This rail carries one side of a hand-moved carriage on a welding machine, in spatter and grit; 40 are needed a year. Measured from its inner edge, crowned rollers of 52 mm run on top between 23.5 and 47.5 mm, with up to 9 kN each and an estimated contact pressure of 1,500 MPa. Rollers underneath lift with 3.6 kN, centred 9 mm in. The milled seat supports the underside from 24 mm outward, has a locating shoulder at 69 mm, and can be tapped M8 wherever the rail needs it. The running face is 21 mm above the seat. Scrapers pass 0.1 mm above it. Stop blocks, 30 x 50 mm with two M8 screws 26 mm apart, sit over the roller track with their faces 638 mm either side of the middle. The bed is 1,400 mm long.

A contact pressure near 1,500 MPa calls for a hard track, so the rail is 42CrMo4, milled, hardened and ground. Hardening stops at the end blocks, which leaves their M8 threads soft enough to cut.

The section is 69 x 21 mm, and 1,380 mm of length holds both stop blocks. The fixing screws have to miss the track. Their row lies 57 mm from the inner edge, where the 15 mm counterbores end 2 mm outside the rollers' path. The counterbores are 9 mm deep, so the 8 mm heads stay below the scrapers.

Lift from the lower rollers pries about the outer edge: 3.6 kN x 60 / 12 = 18 kN. Eleven M8 screws hold the rail, 120 mm apart. Where a roller is level with a screw, the neighbours are too far off to count on, and that one screw may have to take the whole 18 kN. None takes more, as the rollers stop 580 mm from the middle, short of the last screw at 600 mm. An M8 screw of class 8.8, tightened to 25 N m, clamps with only about 16 kN, and the rail could lift. The screws must therefore be class 12.9, tightened to 40 N m with a torque wrench: 40 / (0.2 x 0.008) = 25,000 N, or 25 kN.

The model, in FreeCAD:

```python
"""Rail."""

import FreeCAD as App
import Part
from FreeCAD import Vector

CLEAR = {4: 4.5, 6: 6.6, 8: 9, 10: 11, 12: 13.5, 16: 17.5}  # ISO 273, medium
COUNTERBORE = {8: (15, 9), 10: (17, 11), 12: (19, 13)}  # diameter, depth
RAIL_L, RAIL_W, RAIL_H, RAIL_IN = 1380, 69, 21, 176
RAIL_SCREW_X, RAIL_SCREW_YS = 233, [120 * (k - 5) for k in range(11)]
STOP_L = 50
STOP_FACE = 638
STOP_SCREW_YS = (-13, 13)
ROLLER_W = 25
ROLLER_IN = 23
ROLLER_X = ROLLER_IN + ROLLER_W / 2


def bore(shape, d, depth, points):
    return shape.cut([Part.makeCylinder(d / 2, depth, Vector(x, y, -depth)) for x, y in points])


def counterbored(shape, size, depth, points):
    shape = bore(shape, CLEAR[size], depth, points)
    return bore(shape, *COUNTERBORE[size], points)


RAIL_SCREWS = [(RAIL_SCREW_X - RAIL_IN, y) for y in RAIL_SCREW_YS]
RAIL_STOP_SCREWS = [(ROLLER_X, end * (STOP_FACE + STOP_L / 2) + y) for end in (-1, 1) for y in STOP_SCREW_YS]

rail = Part.makeBox(RAIL_W, RAIL_L, RAIL_H, Vector(0, -RAIL_L / 2, -RAIL_H))
rail = counterbored(rail, 8, RAIL_H, RAIL_SCREWS)
rail = bore(rail, 8, RAIL_H, RAIL_STOP_SCREWS)

result = rail
Part.show(result)
```
